Job: one of two runners on the deck of a mobile robot, on which the foot of its lift column stands.

Datum is the front one of four M5 threads in the deck structure, which lie in a line at 0, 100, 200 and 300 mm. The foot stands across both runners, from 190 mm backward, and needs a flat seat. It is held on each runner by one M6 screw at 209 mm, 20 mm inboard of the line of threads. Its fore-and-aft place must be adjustable, and the M6 fixing must go in after the runner is bolted down.

A sheet cover slides out forward between the runners, under the foot. It needs at least 10 mm of height, and the runners may not come closer together than 31 mm inboard of the threads.

Column and arm press on each runner with up to 600 N. Yearly need: 200.

An adjustable M6 fixing that enters late points to a T-slot, and standard slotted profile has it already. I take 20 x 40 mm profile in 6063, laid flat, sawn to 340 mm and drilled. Milling a bar would only copy it.

The profile's two top slots are 20 mm apart, which is the offset between the threads and the foot's screw. The outboard slot takes the four M5 screws; the inboard one takes a slot nut, pushed in from the rear end.

Each M5 hole is counterbored 9.5 mm wide and 6.1 mm deep, down to the slot's floor. The 5 mm head ends 1.1 mm below the top, so the foot sits flat. The 20 mm height leaves the cover its room.

The holes lie 20 mm from each end at a pitch of 100 mm. The pattern is the same from both ends, so one piece serves left and right.

CAD program (FreeCAD, mm):

```python
"""Deck rail, drawn as the right-hand runner; the left-hand one is turned end for end.

x runs backward from the front end, y outboard and z up from the middle of the section.
The front thread, the brief's datum, lies at x = 20, y = 10.
"""

import FreeCAD as App
import Part
from FreeCAD import Vector

X = Vector(1, 0, 0)
Z = Vector(0, 0, 1)
SIDES = (-1, 1)
CLEAR = {2: 2.4, 2.5: 2.9, 3: 3.4, 4: 4.5, 5: 5.5, 6: 6.6, 8: 9}  # ISO 273 medium
SPOT = {2: 4.2, 3: 6, 4: 8, 5: 9.5, 6: 11}  # counterbores

RAIL_FRONT = -305
RAIL_L = 340
RAIL_H = 20
SLOT_W = 6.2
SLOT_LIP = 1.8
SLOT_DEEP = 6.1
RAIL_NOSE_X, *RAIL_BOLT_XS = range(RAIL_FRONT + 20, RAIL_FRONT + RAIL_L, 100)


def outline(corners):
    """A closed face through corners (y, z)."""
    points = [Vector(0, y, z) for y, z in corners]
    return Part.Face(Part.makePolygon(points + points[:1]))


def rounded_bar(width, height, radius):
    """A bar as long as the rail, centred on the x axis, with its long edges rounded."""
    bar = Part.makeBox(RAIL_L, width, height, Vector(0, -width / 2, -height / 2))
    return bar.makeFillet(radius, [e for e in bar.Edges if abs(e.Length - RAIL_L) < 1e-6])


def both_halves(corners):
    """The corners and their mirror image across z = 0, as one run."""
    return corners + [(y, -z) for y, z in reversed(corners)]


def drilled(spots, d, depth, head, sink):
    """Tools for counterbored holes that are entered from above."""
    return [
        Part.makeCylinder(d / 2, depth, spot, -Z).fuse(Part.makeCylinder(head / 2, sink, spot, -Z))
        for spot in spots
    ]


mouth, lip, half = SLOT_W / 2, SLOT_LIP, RAIL_H / 2
slot = outline(both_halves([(half + 1, mouth), (half - lip, mouth), (half - lip, 5.5), (half - 3.4, 5.5), (half - SLOT_DEEP, 3)])).extrude(X * RAIL_L)

hollows = [rounded_bar(6, RAIL_H - 4, 1)]
for s in SIDES:
    for angle in (90, 270, 90 - 90 * s):
        hollows.append(slot.rotated(Vector(0, 0, 0), X, angle).translated(Vector(0, s * half, 0)))
    hollows.append(Part.makeCylinder(4.2 / 2, RAIL_L, Vector(0, s * half, 0), X))
part = rounded_bar(2 * RAIL_H, RAIL_H, 1.5).cut(hollows)

spots = [Vector(x - RAIL_FRONT, half, half) for x in (RAIL_NOSE_X, *RAIL_BOLT_XS)]
part = part.cut(drilled(spots, CLEAR[5], RAIL_H, head=SPOT[5], sink=SLOT_DEEP))

result = part.removeSplitter()
Part.show(result)
```
